Two triggers hold a circuit breaker's latch and must let go together, so one part has to tie them to each other and carry them on a fixed steel shaft of 7.95. From the mechanism's midplane, each trigger lies between 26 and 36 and has a bore of 13; the frame's walls begin at 45. Near the middle, the closing lever's back comes within 7.8 of the shaft's axis at the top of its stroke. The triggers swing 20 degrees at each trip, often after months at rest and with little oil; each holds 1.1 kN, and an estimated 5.9 kN at the crest of a 100 kA fault. One goes into each of 300 breakers a year.

With a separate bearing for each trigger, one could slip off before the other and leave it the whole load. A single sleeve pressed into both makes them turn as one. I turn it from phosphor bronze, which runs on a steel shaft with little oil, so no extra bushes are needed.

The middle is 15 in diameter, which passes the closing lever with 0.3 to spare. Its ends form shoulders 52 apart, against which the triggers are pressed. The seats are 13.04 for a bore of 13, and taper at their outer end so that the triggers start straight. Beyond them the sleeve drops to 11, so a trigger slides over the end freely.

At 89.7 long it fills the space between the walls with 0.3 of play and needs no spacers. The bore is 8.1. Outside the triggers sleeve and shaft bend together; whether the thin ends stand the fault's crest is to be tested.

The model, in CadQuery:

```python
"""Trigger sleeve. From its middle. The triggers are pressed up to its shoulders on the bench, a rod through the hole that each has for its spring's pin keeping them in line; it runs between the frame's sides."""

import cadquery as cq

TIGHT_TURNED = 0.04
END_PLAY = 0.3
MECH_X = 45
TRIGGER_X = 31
TRIGGER_T = 10
SLEEVE_D, SLEEVE_SEAT, SLEEVE_END, SLEEVE_BORE = 15, 13, 11, 8.1

shoulder, seat = TRIGGER_X - TRIGGER_T / 2, SLEEVE_SEAT + TIGHT_TURNED
end = MECH_X - END_PLAY / 2

# The half section of the turned piece along z
sleeve = (
    cq.Workplane("XZ")
    .polyline([
        (SLEEVE_BORE / 2, 0),
        (SLEEVE_D / 2, 0),
        (SLEEVE_D / 2, shoulder),
        (seat / 2, shoulder),
        (seat / 2, shoulder + TRIGGER_T - 1),
        (SLEEVE_END / 2, shoulder + TRIGGER_T),
        (SLEEVE_END / 2, end),
        (SLEEVE_BORE / 2, end),
    ])
    .close()
    .revolve(360, (0, 0, 0), (0, 1, 0))
    .mirror("XY", union=True)
)

result = sleeve
```
